A 12 mm gearmotor lies in a vee-shaped saddle on a small robot's deck. This part holds it down, so that the wheel stays square after a knock. 300 are needed a year.

Heights are in mm from the saddle's flat top, which is 13 long (along the motor) and 28 wide:
- motor axis 2 below; can 12 round, its upper flat 3 above;
- two M3 screws from above, 20 apart across the motor, with nuts held 2.2 to 4.6 below;
- a bought silicone strip, 9 x 6.5 x 2.5, goes between this part and the can's flat and must end up squeezed by 0.6, which gives about 65 N;
- the can ends 2 short of the saddle's inner end, and two leads rise there from tags 7 apart;
- another deck lies 23 above.

The squeeze must not depend on how hard someone turns a screwdriver. So the clamp bottoms on the saddle, and the depth of its groove, 4.9 above the joint, sets the 0.6 squeeze.

The 65 N bends the clamp between its screws. The body is 6 high, which leaves only 1.1 over the groove, and that would see over 100 MPa. A ridge adds 2.6 there. The moment is about 270 N mm on a section 10.5 wide and 3.7 high, or 11 MPa. The ridge's foot stays 0.5 clear of the screw heads.

It is printed solid in PETG, standing on its joint face. The layers then run from screw to screw and the bending does not pull them apart. The groove's roof is bridged. A notch 12 wide and 2 deep at the inner end lets the leads rise. The seat clears the can by 0.15, so only the strip presses on it.

The part in CadQuery (millimetres):

```python
"""Motor clamp."""

import math

import cadquery as cq

NOTCH_X = 34
M3_CLEAR = 3.4
TYRE_D = 26
MOTOR_W, MOTOR_H, GEARBOX_L, CAN_L = 12, 10, 9, 15
MOTOR_FACE_X = 47
AXLE_Z = TYRE_D / 2
LOWER_TOP = AXLE_Z - MOTOR_H / 2
SADDLE_X0, SADDLE_W, SADDLE_H, SADDLE_R = 21, 28, 7, 2.5
SADDLE_L = NOTCH_X - SADDLE_X0
CAN_END_X = MOTOR_FACE_X - GEARBOX_L - CAN_L
CAN_PLAY = 0.15
CLAMP_H, CLAMP_PITCH = 6, 20
CUSHION_W = 6.5
CUSHION_T = 2.5
CUSHION_SQUEEZE = 0.6
CUSHION_ROOM = 0.5
RIDGE_W, RIDGE_H, RIDGE_ANGLE = 13.4, 2.6, 55  # carries the cushion's push across the can
CLAMP_Z = LOWER_TOP + SADDLE_H
CUSHION_TOP = LOWER_TOP + MOTOR_H + CUSHION_T - CUSHION_SQUEEZE


def can_section(play=0.0):
    """Section of the motor's can: a circle with two flats."""
    return cq.Sketch().circle(MOTOR_W / 2 + play).rect(2 * MOTOR_W, MOTOR_H, mode="i")


clamp = (
    cq.Workplane("XY")
    .rect(SADDLE_L, SADDLE_W)
    .extrude(CLAMP_H)
    .edges("|Z")
    .fillet(SADDLE_R)
    .faces(">Z")
    .edges()
    .chamfer(0.5)
)

ridge_top = RIDGE_W - 2 * RIDGE_H / math.tan(math.radians(RIDGE_ANGLE))
ridge = (
    cq.Workplane("YZ")
    .polyline(
        [
            (-RIDGE_W / 2, CLAMP_H),
            (RIDGE_W / 2, CLAMP_H),
            (ridge_top / 2, CLAMP_H + RIDGE_H),
            (-ridge_top / 2, CLAMP_H + RIDGE_H),
        ]
    )
    .close()
    .extrude(SADDLE_L / 2 - 0.5, both=True)
)

# room for the can, and a groove for the cushion on its upper flat
axle = cq.Workplane("YZ", origin=(0, 0, AXLE_Z - CLAMP_Z))
seat = axle.placeSketch(can_section(CAN_PLAY)).extrude(SADDLE_L, both=True)
groove = axle.rect(
    CUSHION_W + 2 * CUSHION_ROOM, CUSHION_TOP - AXLE_Z, centered=(True, False)
).extrude(SADDLE_L, both=True)

# way for the motor's leads
leads = (
    cq.Workplane("XY", origin=(-SADDLE_L / 2, 0, 0))
    .rect(2 * (CAN_END_X - SADDLE_X0), MOTOR_W)
    .extrude(CLAMP_H + RIDGE_H)
    .edges("|Z")
    .fillet(1)
)

screws = (
    cq.Workplane("XY")
    .pushPoints([(0, -CLAMP_PITCH / 2), (0, CLAMP_PITCH / 2)])
    .circle(M3_CLEAR / 2)
    .extrude(CLAMP_H + RIDGE_H)
)

result = clamp.union(ridge).cut(seat).cut(groove).cut(leads).cut(screws)
```
